We need the middle one of three upright phase conductors for a 30-pole panelboard: 125 A, 480 V, indoors, 20,000 a year. It feeds five breaker connectors from a lug at its lower end, and a second lug may be added at the top. Sizes are in mm from the middle of its front face.

- Connectors sit on the face at y 0, ±76.2 and ±152.4. Each has a 10-32 thread at x -4, screwed from behind, and a blind hole 5 wide and 2.5 deep at x 5.
- Lugs have two clearance holes for 10-32 at x ±6.35, y ±221, and the same blind hole at x 0, y ±235.5. Tightening a wire twists a lug with 13.5 N m.
- Holders at both ends draw the bar forward with a 10-32 screw at x 0, y ±203.
- A tray supports the edges against fault forces. It leaves 27.4 across and 5.5 behind the face, an insulating film of 0.5 included. Behind the lug screws it leaves 1 more; the connector and holder screws have deeper troughs.
- Neither connectors nor lugs may turn on their screws.

A flat bar of tinned ETP copper, 25 x 5 mm and 485 mm long, carries the current at 125 / 125 = 1.0 A/mm². The narrowest section lies across the two lug threads: 125 / ((25 - 2 x 4.83) x 5) = 1.6 A/mm².

The tray leaves no room for nuts behind the lugs, so the bar itself is the nut. Its 5 mm thickness gives 5 / 0.79 = 6 turns of 10-32. The connectors carry their own threads, so at those five places the bar has plain 5 mm holes for screws from behind.

One screw alone would let a connector swing. Pegs 4.9 mm in diameter and 2 mm high, half-sheared from the bar, enter the blind holes of connectors and lugs and stop that without an extra piece. Pegs and outline come from the press; the holes are then drilled and tapped. Both ends have the same lug pattern, so a feed-through lug fits at the top.

The model, in CadQuery:

```python
"""Centre bus bar. Phase B; the screws of its connectors pass through it from behind."""

import cadquery as cq

INCH = 25.4
UNF10_D = 4.83  # 10-32
UNF10_CLOSE = 5
SIDES = (-1, 1)
ROW_PITCH = INCH
COVERS, COVER_ROWS = 5, 3
ROWS = COVERS * COVER_ROWS
COVER_PITCH = COVER_ROWS * ROW_PITCH
STACK_LENGTH = ROWS * ROW_PITCH
COVER_YS = [(k - (COVERS - 1) / 2) * COVER_PITCH for k in range(COVERS)]
BUS_WIDTH, BUS_T = 25, 5
BUS_OVERHANG = 52
BUS_LENGTH = STACK_LENGTH + 2 * BUS_OVERHANG
BUS_SCREW_OFFSET = 12.5  # beyond the last row
LUG_OFFSET = 30.5  # beyond the last row
PEG_D = 4.9
PEG_HEIGHT = 2
BLOCK_SCREW_X = -4
BLOCK_PEG_X = 5
LUG_HOLE_PITCH = 12.7
LUG_PEG_OFFSET = 14.5  # from the tang's holes
CORNER = 2.5


def pegs(places, z, height):
    """Half-sheared pegs standing on the height z; the same shape serves for the pits behind them."""
    return cq.Workplane("XY", origin=(0, 0, z)).pushPoints(places).circle(PEG_D / 2).extrude(height)


BAR_END_HOLES = [(x, s * (STACK_LENGTH / 2 + y)) for s in SIDES
                 for x, y in ((0, BUS_SCREW_OFFSET), (-LUG_HOLE_PITCH / 2, LUG_OFFSET), (LUG_HOLE_PITCH / 2, LUG_OFFSET))]
BAR_END_PEGS = [(0, s * (STACK_LENGTH / 2 + LUG_OFFSET + LUG_PEG_OFFSET)) for s in SIDES]
CENTRE_BAR_HOLES = [(BLOCK_SCREW_X, y) for y in COVER_YS]
CENTRE_BAR_PEGS = BAR_END_PEGS + [(BLOCK_PEG_X, y) for y in COVER_YS]


def bus_bar(tapped_holes, clearance_holes, peg_places):
    """Its pegs keep the lugs and connectors from turning on their screws. Origin: the middle of its face"""
    return (
        cq.Workplane("XY")
        .rect(BUS_WIDTH, BUS_LENGTH)
        .extrude(-BUS_T)
        .edges("|Z")
        .fillet(CORNER)
        .pushPoints(tapped_holes)
        .hole(UNF10_D)
        .pushPoints(clearance_holes)
        .hole(UNF10_CLOSE)
        .union(pegs(peg_places, 0, PEG_HEIGHT))
        .cut(pegs(peg_places, -BUS_T, PEG_HEIGHT))
    )


result = bus_bar(BAR_END_HOLES, CENTRE_BAR_HOLES, CENTRE_BAR_PEGS)
```
